The rear lid of a robot's electronics hull has to keep out a low-pressure hose. Please design its seal. Datum: the middle of the lid's stern edge, measured forward along the lid.

The lid is flat, 2 mm thick, and stops on machined edges 2.5 mm above the seats. Two aluminium angles, 12 x 12 x 1.5 mm and 222 long, are bonded across its underside, from 20 to 32 and from 142 to 154 forward; with them its edge lifts less than 0.3 mm at 1 kPa. The seats are the stern's lip, from 0 to 11 forward; the rims of the side walls, 2 mm wide, with outer faces 125 from the centre line; and the deck's ledge, from 175.5 to 187 forward. The rims end at 172; the deck's own sponge seal fills the gap from there to the ledge, and stands 0.5 mm above the seats. Lid screws pass 130 out, in 7 mm holes, and must stay outside the seal. Four screws hold the lid, the widest gap between them being 260 mm, so it can't be pressed down hard. A cold wash may pull the hull about 1 kPa below the outside. The lid comes off for service. We need 20 a year.

With four screws on a thin lid, the seal must be soft. I choose closed-cell sponge that presses back with 10 kPa at a quarter's squeeze, 4 mm thick. The 2.5 mm gap takes 1.5 mm off it, 37.5%, which leaves something in hand where the lid bows: with its edge 0.3 mm up, 1.2 mm or 30% remains. That rests on the two angles; the bare sheet would bow too far.

It is one closed frame, 250 x 180.5 mm outside, cut from sheet without a joint that could leak. The strip is 5 mm wide. It runs from 5 to 10 mm on the stern's lip and ends at 185.5 on the deck's ledge, inside both seats. At the sides it ends flush with the walls' outer faces, so the 2 mm rims press into it and the screw holes, which begin 126.5 out, stay clear. Between rims and ledge it closes on the deck's sponge.

The frame's area is 4,205 mm², but the rims press only 2 mm of the side strips' width, which leaves about 3,200 mm² under pressure. So a quarter's squeeze asks only 32 N from all four screws together, and the full squeeze somewhat more. It is stuck to the lid and lifts off with it.

The part in FreeCAD (millimetres):

```python
"""Rear gasket."""

import FreeCAD as App
import Part
from FreeCAD import Vector
from math import cos, radians

HULL_X = 125
SLOPE = 4.3
GASKET_T = 4
GASKET_W = 5
LIP = 11
STERN_Y = 552
REAR_CHEEK_Y = 366
REAR_LID_L = (STERN_Y - REAR_CHEEK_Y) / cos(radians(SLOPE))
lid_length = REAR_LID_L


def rounded_box(x, y_min, y_max, radius):
    box = Part.makeBox(2 * x, y_max - y_min, GASKET_T, Vector(-x, y_min, 0))
    corners = [e for e in box.Edges if e.BoundBox.ZLength > GASKET_T / 2]
    return box.makeFillet(radius, corners)


start, end = LIP - GASKET_W - 1, lid_length - 1
outer = rounded_box(HULL_X, start, end, 1)
inner = rounded_box(HULL_X - GASKET_W, start + GASKET_W, end - GASKET_W, 2)
frame = outer.cut(inner)

result = frame
Part.show(result)
```
